Please design the shaft for a 150 W brushed feed motor that runs at 4,000 rpm and drives a spur gear directly. Rated torque is 0.36 N·m, with short peaks of about twice that.

Measure from the gear-side face of the motor's front shield, positive toward the tail:

- driven gear: 60 teeth, module 0.8, face from −29 to −15, axis 32 mm away, ratio 3:1
- lip seal for a 20 mm shaft: 3 to 10
- ball bearing 6004 (20 × 42 × 12): 11 to 23
- armature with commutator, 16 mm bore, bonded to the shaft: 30 to 174
- ball bearing 6201 (12 × 32 × 10): 185 to 195
- ring magnet for the speed sensor, 8 mm bore, bonded to the shaft: 201 to 207

The seal keeps gear grease out of the motor. Both bearings and the armature must go on from the ends. Quantity: 50 a year.

A 3:1 ratio at 32 mm centres gives a pinion of 20 teeth, 16 mm pitch diameter and 14 mm root. A separate pinion on a 10 mm seat would have only 2 mm under its teeth, too little for a keyway, so I cut the teeth into the shaft.

42CrMo4 can be hardened at the pinion and under the seal while the rest stays tough. The seal's lip rubs at 4.2 m/s, so its track needs 55 HRC and a ground surface without spiral marks. The shaft is turned, hobbed, hardened at both places and ground. Beside the teeth it drops to 13.5 mm, below the root, so the hob runs out freely. The teeth are 16 mm long and cover the 14 mm gear with 1 mm to spare at each end.

The pinion's tip is 17.6 mm, so the seal and the 20 mm bearing pass over it. From −1 to 10 the shaft is 19.95 mm, with a smooth 20° lead-in from 18 mm. At the bearing seat's full size, the bearing would be pressed across the surface that the lip runs on, and a plain 0.5 mm chamfer would start at 19 mm, where the lip can catch. A 25 mm collar between 23 and 30 stops the front bearing on one side and the armature on the other. From there the shaft only steps down toward the tail: 16, 12, 10 and 8 mm. The 16 mm length runs on past the armature to 185, where the 6201 stops against it. A 15 mm step there would be too low: past a 0.5 mm chamfer and the bearing's rounded corner, it would leave 0.4 mm of face at best. The 16 mm length, with its edge broken by only 0.2 mm, leaves at least 0.7 mm; the spur gear gives no thrust, so that is enough. Centres in both ends serve turning and grinding.

The model, in CadQuery:

```python
"""Rotor shaft."""

from math import acos, cos, degrees, pi, radians, sin, tan
import cadquery as cq

LEAD_IN = 0.5
RUNNING = 0.05
BEARING = {708: (8, 22, 7), 6002: (15, 32, 9), 6004: (20, 42, 12), 6200: (10, 30, 9), 6201: (12, 32, 10)}  # 708: angular contact
JOURNAL = {number: round(d + 0.006, 3) for number, (d, _, _) in BEARING.items()}  # k5
CENTRE_D = 3.5
SEAL_TRACK_D, SEAL_TRACK_END = 19.95, 10  # the front bearing slides over it
SEAL_ENTRY_D, SEAL_ENTRY_ANGLE = 18, 20
SHOULDER_EDGE = 0.2  # small, to leave the rear bearing a face to stop on
GEAR_L = 137
SPUR_MODULE = 0.8
PINION_TEETH = 20
SPUR_FACE = 14
SPUR_L = 22
BACKLASH, PRESSURE_ANGLE = 0.12, 20
SPACER_L = 23
SPUR_END = GEAR_L + SPACER_L + SPUR_L
CASE_L = 60
ROTOR_FRONT_BEARING, ROTOR_REAR_BEARING, ROTOR_END = 11, 185, 207
PINION_START, PINION_FACE = SPUR_END - SPUR_FACE - 1 - GEAR_L - CASE_L, SPUR_FACE + 2
STATOR_AT = 30
ARMATURE_BORE = 16
MAGNET_T = 6


def polar(r, angle):
    return r * cos(radians(angle)), r * sin(radians(angle))


def turned(points):
    """A half section of (radius, z) points, revolved about Z."""
    return cq.Workplane("XZ").polyline(points).close().revolve(360, (0, 0, 0), (0, 1, 0))


def steps(start, sizes, lead=LEAD_IN):
    """One side of a half section from (diameter, end) steps, with a lead-in on each outer corner; a third figure limits a step's own."""
    points = []
    for k, (d, end, *edge) in enumerate(sizes):
        r = d / 2
        rises = [(d - sizes[n][0]) / 2 if 0 <= n < len(sizes) else 9 for n in (k - 1, k + 1)]
        first, last = (min(*edge, lead, round(rise / 2, 1)) if rise > 0.15 else 0 for rise in rises)
        points += [(r - first, start), (r, start + first)] if first else [(r, start)]
        points += [(r, end - last), (r - last, end)] if last else [(r, end)]
        start = end
    return points


def stepped(start, outside):
    """A turned piece from its outer steps."""
    return turned([(0, start)] + steps(start, outside) + [(0, outside[-1][1])])


def entry_cone(across, z, way):
    """A 60 degree cone below a face at z that looks up (way 1) or down (way -1)."""
    return turned([(0, z), (across / 2, z), (0, z - way * across / 2 / tan(radians(30)))])


def half_tooth(module, teeth, r):
    """Half the angle that an involute tooth spans at the radius r."""
    pitch = module * teeth / 2
    pressure = radians(PRESSURE_ANGLE)
    roll = acos(min(pitch * cos(pressure) / r, 1))
    return degrees(pi / 2 / teeth - BACKLASH / 2 / pitch + tan(pressure) - pressure - tan(roll) + roll)


def gear_outline(plane, module, teeth):
    """Involute teeth, the first on +X, drawn on a workplane."""
    pitch = module * teeth / 2
    base, root, tip = pitch * cos(radians(PRESSURE_ANGLE)), pitch - 1.25 * module, pitch + module

    def half(r):
        return half_tooth(module, teeth, r)

    outline = plane.moveTo(*polar(root, -half(root)))
    for k in range(teeth):
        middle, following = 360 * k / teeth, 360 * (k + 1) / teeth
        outline = (
            outline
            .lineTo(*polar(base, middle - half(base)))
            .threePointArc(polar(pitch, middle - half(pitch)), polar(tip, middle - half(tip)))
            .threePointArc(polar(tip, middle), polar(tip, middle + half(tip)))
            .threePointArc(polar(pitch, middle + half(pitch)), polar(base, middle + half(base)))
            .lineTo(*polar(root, middle + half(root)))
            .threePointArc(polar(root, (middle + following) / 2), polar(root, following - half(root)))
        )
    return outline.close()


ROTOR_STEPS = [(SPUR_MODULE * (PINION_TEETH + 2), PINION_START + PINION_FACE), (13.5, -1), (SEAL_TRACK_D, SEAL_TRACK_END), (JOURNAL[6004], ROTOR_FRONT_BEARING + BEARING[6004][2]),
               (25, STATOR_AT), (ARMATURE_BORE - RUNNING, ROTOR_REAR_BEARING, SHOULDER_EDGE),
               (JOURNAL[6201], ROTOR_REAR_BEARING + BEARING[6201][2]), (10, ROTOR_END - MAGNET_T), (8, ROTOR_END)]

part = stepped(PINION_START, ROTOR_STEPS)

# the seal's lip slides up this cone on to its track
r, start = SEAL_ENTRY_D / 2, ROTOR_STEPS[1][1]
part = part.cut(turned([(r, start), (r + 2, start), (r + 2, start + 2 / tan(radians(SEAL_ENTRY_ANGLE)))]))

part = part.cut(entry_cone(CENTRE_D, PINION_START, -1)).cut(entry_cone(CENTRE_D, ROTOR_END, 1))

blank = cq.Workplane("XY", origin=(0, 0, PINION_START)).circle(ROTOR_STEPS[0][0])
part = part.cut(gear_outline(blank, SPUR_MODULE, PINION_TEETH).extrude(PINION_FACE))

result = part
```
